Design the end fitting for the leg struts of a 16 kg drone. Each strut is a carbon tube, 20 mm outside and 17 mm inside, and needs the same fitting at both ends.

Take the tube's end as datum. At the top, the strut enters a socket with a 20.05 mm bore. The socket's floor is 14 mm beyond the tube's end and its mouth 8 mm back along the tube. One M4 thumb screw enters from the side, 7 mm beyond the tube's end; crews undo it often. At the foot, the bore's floor is again 14 mm beyond the tube, and two M4 screws come in from opposite sides at 7 mm.

A 3 g landing bends the strut at the socket's mouth with 18 N m, or 36 N m if one skid takes it all. We need 480 a year.

A thin carbon tube can neither hold a thread nor stand being squeezed at its end, so a metal plug does both. It is turned from 7075, whose harder thread suits a screw that is undone often.

The stub outside the tube is 20 mm across and 14 mm long, so it fills the bore to the floor. One M4 hole is tapped right through at its middle, which serves the single screw above and the two opposite screws below.

Inside the tube the plug is 16.88 mm across, with 0.06 mm of glue all round, and 45 mm long, for a bond of about 2,390 mm². The first 10 mm are solid. That reaches 2 mm past the socket's mouth, where the bending is greatest. If the core took the 36 N m alone, it would see 36,000 / 472 mm³ = 76 MPa. Beyond it a 13 mm bore saves weight.

The model, in build123d:

```python
"""Strut plug. Bonded into each end of a strut, to take the thumb screw above and the foot's two screws below. It is solid where the tube ends"""

from build123d import *

LEG_TUBE_D = 20
LEG_TUBE_WALL = 1.5
STUB_L, PLUG_L, PLUG_BORE, PLUG_CORE = 14, 45, 13, 10
UP = (0, 0, 1)
RIGHT = (1, 0, 0)
UNDER_FACE = (Align.CENTER, Align.CENTER, Align.MAX)
CUT = Mode.SUBTRACT


def at(point, way=UP):
    """A place whose z points along way: out of the work, for a hole or a screw."""
    return Location(Plane(origin=point, z_dir=way))


def outline(points, plane=Plane.XY, radius=0):
    with BuildSketch(plane) as drawn:
        Polygon(*points, align=None)
        if radius:
            fillet(drawn.vertices(), radius)
    return drawn.sketch


def drill(places, d, depth):
    with Locations(*places):
        Cylinder(d / 2, depth, align=UNDER_FACE, mode=CUT)


def plug_profile():
    r, fit = LEG_TUBE_D / 2, LEG_TUBE_D / 2 - LEG_TUBE_WALL - 0.06
    return [(0, -STUB_L), (r - 0.6, -STUB_L), (r, 0.6 - STUB_L), (r, 0), (fit, 0), (fit, PLUG_L - 0.6), (fit - 0.6, PLUG_L), (PLUG_BORE / 2, PLUG_L), (PLUG_BORE / 2, PLUG_CORE), (0, PLUG_CORE)]


with BuildPart() as plug:
    revolve(outline(plug_profile(), Plane.XZ), Axis.Z)
    drill([at((LEG_TUBE_D / 2, 0, -STUB_L / 2), RIGHT)], 4, LEG_TUBE_D)

result = plug.part
```
